- Soft end for the landing skid of an 11.5 kg survey drone. It cushions touchdown and grips on grass, gravel and tarmac.
- Goes over a straight carbon tube, 25 mm outside and 414 mm long, one foot at each end. A metal fitting covers the middle 56 mm of the tube.
- The tube's axis should stand 20 to 30 mm above the ground.
- In the worst landing one foot takes the whole weight, 113 N, for a moment.
- Must not work its way off the tube in flight.
- Wet ground, sun, dust.
- 400 a year.

A thick soft ring does the whole job, so the foot is one piece of moulded foam. It is 48 mm across and 85 mm long on a 25 mm bore, with an 11.5 mm wall to give on landing. The tube's axis stands 24 mm up.

Length keeps the pressure low: 113 N on 25 × 85 mm under the tube is 0.05 MPa.

The bore has the tube's own diameter. The foot is pushed on and glued, so it cannot creep off.

Four shallow grooves, about 1 mm deep and 17 mm apart, run round the outside. They and the 5 mm rounded edges leave a mould that opens sideways, with nothing to catch. A plain pin forms the bore. That makes a small two-part tool, which 400 feet a year can carry.

The model, in CadQuery:

```python
"""Foot."""

import cadquery as cq

TUBE = 25
FOOT_D = 48
FOOT_L = 85
FOOT_RIBS = 5


def make_foot():
    foot = (
        cq.Workplane("XY")
        .cylinder(FOOT_L, FOOT_D / 2)
        .edges("%CIRCLE")
        .fillet(5)
        .faces(">Z")
        .workplane(origin=(0, 0, 0))
        .hole(TUBE)
    )
    grooves = (
        cq.Workplane("XZ")
        .pushPoints([(FOOT_D / 2 + 0.4, FOOT_L * (k / FOOT_RIBS - 0.5)) for k in range(1, FOOT_RIBS)])
        .circle(3 / 2)
        .revolve(360, (0, 0, 0), (0, 1, 0))
    )
    return foot.cut(grooves)


result = make_foot()
```
